A solenoid plunger slides in this part, which also keeps the air out of a vacuum valve when the coil is taken off.

- Datum: the floor of the valve body's threaded recess, z = 0, with z upward.
- The recess is M22 × 1 and 6.5 mm deep, with a thread undercut 22.4 mm across over its lowest 2 mm. In its floor, round a 13 mm hole, lies a 13 × 1.5 mm O-ring in a groove 17.2 mm across and 1.15 mm deep.
- An air passage opens into the 13 mm hole at z = -4.2 and lower.
- A coil with a 12 mm bore sits on the body's top face at z = 6.5.
- Plunger: 9.8 mm across, moves 1 mm.
- A fixed pole of magnetic stainless steel closes the top for good, vacuum-tight. Its face is at z = 23.4, and its 9.9 mm spigot is 4 mm long.
- The coil's field must pass through the plunger, not round it.
- Inside, vacuum; outside, 1 bar.
- 300 a year.

The field decides the material: a magnetic tube would bypass the plunger, so it is 304L, which also welds to the pole. Tube and flange are turned as one piece and need no joint of their own.

The tube is 11.6 mm outside, for 0.2 mm a side in the coil, and 10 mm inside, for 0.1 mm a side round the plunger. The 0.8 mm wall sees 0.1 × 5.8 / 0.8 = 0.7 MPa. It ends at z = 27.4, level with the pole's shoulder, and a 0.3 mm chamfer there forms half of the weld groove.

The M22 × 1 flange is 6 mm thick. It bottoms on the recess floor, which fixes the O-ring's squeeze, and stays 0.5 mm below the coil. Two holes of 2.5 mm on a 16.5 mm circle take a pin spanner. Since the flange has its own thread, lifting the coil leaves the seal alone.

Below, a 12.9 mm spigot, 3 mm long, centres the tube and ends above the air passage.

CAD program (build123d, mm):

```python
"""Guide tube. A pin spanner screws its flange down onto the body, over the O-ring; it stays there when the coil comes off.
The part's z = 0 is the spigot's lower end, at z = -3 from the brief's datum. SEAT_Z, GUIDE_Z, PLUNGER_Z and CORE_Z count from the valve body's lower face, at z = -33.5 from that datum."""

from build123d import *

UP = (Align.CENTER, Align.CENTER, Align.MIN)
BODY_H = 40
SEAT_Z = 27.5
ROOM_D = 13
GUIDE_D, GUIDE_BORE, GUIDE_SPIGOT, SPANNER_HOLE, SPANNER_CIRCLE, SPANNER_DEPTH = 11.6, 10, 3, 2.5, 16.5, 3
GUIDE_THREAD = 22
GUIDE_FLANGE_T = 6
THREAD_EDGE = 0.6
REGISTER = 6.5
PLUNGER_L = 29
STROKE = 1
PLAY = 0.1
EDGE = 0.3
PAD_T = 2
PAD_DENT = 0.2
PAD_POCKET = 2.4
CORE_SPIGOT = 4
GUIDE_Z = BODY_H - REGISTER - GUIDE_SPIGOT
PLUNGER_Z = SEAT_Z - PAD_DENT + PAD_T - PAD_POCKET
CORE_Z = PLUNGER_Z + PLUNGER_L + STROKE
GUIDE_L = CORE_Z + CORE_SPIGOT - GUIDE_Z

with BuildPart() as tube:
    with Locations((0, 0, GUIDE_SPIGOT)):
        Cylinder(GUIDE_THREAD / 2, GUIDE_FLANGE_T, align=UP)
    chamfer(tube.edges().filter_by(GeomType.CIRCLE), THREAD_EDGE)
    Cylinder(GUIDE_D / 2, GUIDE_L, align=UP)
    Cylinder((ROOM_D - PLAY) / 2, GUIDE_SPIGOT, align=UP)
    ends = tube.edges().filter_by(GeomType.CIRCLE).sort_by(Axis.Z)
    chamfer([ends[0], ends[-1]], EDGE)  # lead-in, and the groove of the core's weld, which is dressed flush
    Hole(GUIDE_BORE / 2)
    with Locations((0, 0, GUIDE_SPIGOT + GUIDE_FLANGE_T)), PolarLocations(SPANNER_CIRCLE / 2, 2):
        Hole(SPANNER_HOLE / 2, SPANNER_DEPTH)

result = tube.part
```
